- Anchors the upper end of a strong tension spring on a wheelchair's drive lever.
- The lever is an 8 mm steel plate with a 10.2 mm hole. Datum: its inner face.
- The spring's end is a flat eye 5.5 mm thick with a 17 mm hole. Its middle lies 31 mm inboard of the datum.
- Pull: 850 N seated, 1,245 N standing, square to the pin. The lever swings 3.4 degrees, so the eye rocks slightly.
- The eye must go on from the free end and stay put under load.
- The battery bay's wall is 73 mm inboard of the datum.
- 800 a year; road spray.

This is a short cantilever: 1,245 N at 31 mm makes 38.6 N m at the plate. A 16 mm body has a modulus of 402 mm³, so the stress there is 96 MPa, comfortable in S355. I turn it from bar and weld it to the lever.

A 10 mm spigot, 8 mm long, fills the plate's hole and locates the pin; the 16 mm shoulder sits on the plate.

The 17 mm eye passes over the body and drops into a groove 6 mm wide, turned down to 11 mm. The pull keeps it there, so no clip is needed. The groove lies near the free end, where little bending is left. The pin goes on 5 mm past it as a collar, with a 1 mm chamfer to start the eye.

The part in build123d (millimetres):

```python
"""Spring pin."""

import math
from functools import cache
from build123d import *

PLATE = 8
LEVER_Y = 207
SPRING_Y = 176
SPRING_PIN_D = 16
SPRING_NECK = 11


def closed(corners):
    """A face from corners that are each a point or the three points of an arc, joined by lines."""
    edges = []
    for this, following in zip(corners, corners[1:] + corners[:1]):
        if (this[-1] - following[0]).length < 1e-3:
            following[0] = this[-1]
        else:
            edges.append(Edge.make_line(this[-1], following[0]))
    face = Face(Wire(edges + [Edge.make_three_point_arc(*c) for c in corners if len(c) == 3]))
    return face if face.normal_at().Z > 0 else -face


def outline(*corners):
    """A polygon through (x, y) or (x, y, radius)."""
    points, rounded = [Vector(c[0], c[1]) for c in corners], []
    for k, (corner, point) in enumerate(zip(corners, points)):
        if len(corner) < 3:
            rounded.append([point])
            continue
        back, on = (points[k - 1] - point).normalized(), (points[(k + 1) % len(points)] - point).normalized()
        half = math.acos(back.dot(on)) / 2
        leg = corner[2] / math.tan(half)
        rounded.append([point + back * leg, point + (back + on).normalized() * corner[2] * (1 / math.sin(half) - 1), point + on * leg])
    return closed(rounded)


def turned(*profile, cuts=()):
    """A profile of (radius, z) revolved about z, less further cuts."""
    with BuildPart() as part:
        with BuildSketch(Plane.XZ):
            add(outline(*profile))
        revolve(axis=Axis.Z)
        for cut in cuts:
            add(cut, mode=Mode.SUBTRACT)
    return part.part


def spring_seat(z):
    """The groove for a spring's eye, rising along z."""
    return [(SPRING_PIN_D / 2, z - 3), (SPRING_NECK / 2, z - 3), (SPRING_NECK / 2, z + 3), (SPRING_PIN_D / 2, z + 3)]


@cache
def make_spring_pin():
    r, end = SPRING_PIN_D / 2, LEVER_Y - SPRING_Y + 8
    return turned((0, -PLATE), (5, -PLATE), (5, 0), (r, 0), *spring_seat(LEVER_Y - SPRING_Y), (r, end - 1), (r - 1, end), (0, end))


result = make_spring_pin()
```
